Joins a small vacuum cylinder to the motor shaft that turns it, and closes its top. Datum: the body's upper face, upward.
- Shaft from above: 9.48 mm spigot, ending at -0.5. The last 1.5 mm is 9.1 mm wide with a flat 3.8 off the axis. Its end has an M5 thread for a button-head screw, head 9.5 wide and 2.75 high. The shaft's shoulder is at 3.5.
- Body: 24 mm outside; 21.2 mm pilot bore to -1.2, M21 x 0.5 to -4.8, then clearance.
- Piston: 19.8 mm, stops against this part at -5.5. Air must still reach its crown.
- Two 3 mm dowels, 28 long, at 7.3 radius, from 2 to -26, guide the piston. Each takes 103 N sideways when a cup is tightened.
- The body's side port must end within 5 degrees of a set angle to the shaft's flat. The port is milled with the body's finished thread screwed home on a master.
- Must be airtight and light.

Nearly everything here is about one axis, so the part is turned from 6061, with thread, pilot and seating face in one chucking, then anodised.

A 9.5 mm bore centres the shaft. Below it a 9.3 mm pocket with a flat, 0.03 mm clear of the shaft's own, carries the torque. The pocket's corner radii are 0.75 mm, which clears the edges of the shaft's flat by 0.02 mm; radii of 1.5 mm would foul them by 0.02 mm. The shaft's end lands on the pocket's floor, so the screw clamps a solid 1.8 mm web and a gap of 0.5 mm stays open under the shoulder. The screw's head lies in a 10 mm recess, clear of the piston.

The pocket's angle matters, because the thread decides where the body stops. It is milled after anodising, with the thread screwed home in a master ring: at a pitch of 0.5 mm, 0.01 mm of coating on seat and flanks would turn the stop by 7 degrees.

The underside is dished 0.5 mm deep within 18.4 mm, so the piston rests on a narrow rim and air reaches its crown. The dowels press into 2.98 mm holes. Two blind 2 mm holes on top take a pin spanner.

The part in CadQuery (millimetres):

```python
"""Cylinder cap. It closes the body at z = 0, takes the shaft's keyed spigot and carries the guide pins."""

import math
import cadquery as cq

LEAD_IN = 0.3
SHOULDER_Z = -24
SPIGOT_L = 4
TIP_FLAT = 3.8
SHAFT_END_Z = SHOULDER_Z - SPIGOT_L
M5_HOLE = 5.5
BODY_D = 24
LID_H, LID_CHAMFER, LID_GAP = 3, 0.8, 0.5
LID_THREAD = 21
LID_SPIGOT = 5.5
LID_RELIEF_D = 20.2
LID_RELIEF = 0.8
LID_PILOT_D, LID_PILOT = 21.14, 1  # it leaves room for the hard anodising in the body's pilot bore
LID_DISH_D, LID_DISH = 18.4, 0.5  # the piston rests on the rim, so that air reaches its whole crown
LID_BORE, LID_BORE_L, KEY_POCKET_D, KEY_POCKET_R, FLAT_PLAY = 9.5, 2.2, 9.3, 0.75, 0.03  # for the shaft's spigot; the keyed pocket lies below, its corners clear of the flat's edges
LID_WEB, SCREW_RECESS_D = 1.8, 10
SPANNER_D, SPANNER_R, SPANNER_DEPTH = 2, 8, 2.5  # blind holes for a pin spanner
GUIDE_R = 7.3
GUIDE_SEAT = 2.98
SEAM_Z = SHOULDER_Z - LID_GAP - LID_H
LID_FLOOR = SHAFT_END_Z - SEAM_Z


def tan(degrees):
    return math.tan(math.radians(degrees))


def turned(*points):
    """A half section (radius, height), revolved about z."""
    return cq.Workplane("XZ").polyline(points).close().revolve(360, (0, 0, 0), (0, 1, 0))


def drilled(d, depth, angle=140):
    """A drilled hole with its point, from z = 0 downward."""
    return turned((0, 0), (0, -depth - d / 2 / tan(angle / 2)), (d / 2, -depth), (d / 2, 0))


r, thread, pilot, bore = BODY_D / 2, LID_THREAD / 2, LID_PILOT_D / 2, LID_BORE / 2
relief, dish, seat = -LID_PILOT - LID_RELIEF, LID_DISH - LID_SPIGOT, LID_FLOOR - LID_WEB
lid = turned((M5_HOLE / 2, seat), (SCREW_RECESS_D / 2, seat), (SCREW_RECESS_D / 2, dish), (LID_DISH_D / 2, dish), (LID_DISH_D / 2, -LID_SPIGOT),
             (thread - 0.4, -LID_SPIGOT), (thread, 0.4 - LID_SPIGOT), (thread, relief), (LID_RELIEF_D / 2, relief), (LID_RELIEF_D / 2, -LID_PILOT),
             (pilot, -LID_PILOT), (pilot, 0), (r, 0), (r, LID_H - LID_CHAMFER), (r - LID_CHAMFER, LID_H), (bore + LEAD_IN, LID_H),
             (bore, LID_H - LEAD_IN), (bore, LID_H - LID_BORE_L), (M5_HOLE / 2, LID_H - LID_BORE_L))

pocket = (
    cq.Workplane("XY", origin=(0, 0, LID_FLOOR))
    .circle(KEY_POCKET_D / 2)
    .extrude(LID_H - LID_FLOOR)
    .cut(
        cq.Workplane("XY", origin=(0, TIP_FLAT + FLAT_PLAY, LID_FLOOR))
        .box(LID_BORE, LID_BORE, LID_H - LID_FLOOR, centered=(True, False, False))
    )
    .edges("|Z and >Y")
    .fillet(KEY_POCKET_R)
)
lid = lid.cut(pocket)

lid = (
    lid.faces(">Z")
    .workplane(origin=(0, 0, LID_H))
    .pushPoints([(GUIDE_R, 0), (-GUIDE_R, 0)])
    .cskHole(GUIDE_SEAT, GUIDE_SEAT + 2 * LEAD_IN, 90)
)
for y in (-SPANNER_R, SPANNER_R):
    lid = lid.cut(drilled(SPANNER_D, SPANNER_DEPTH).translate((0, y, LID_H)))

result = lid
```
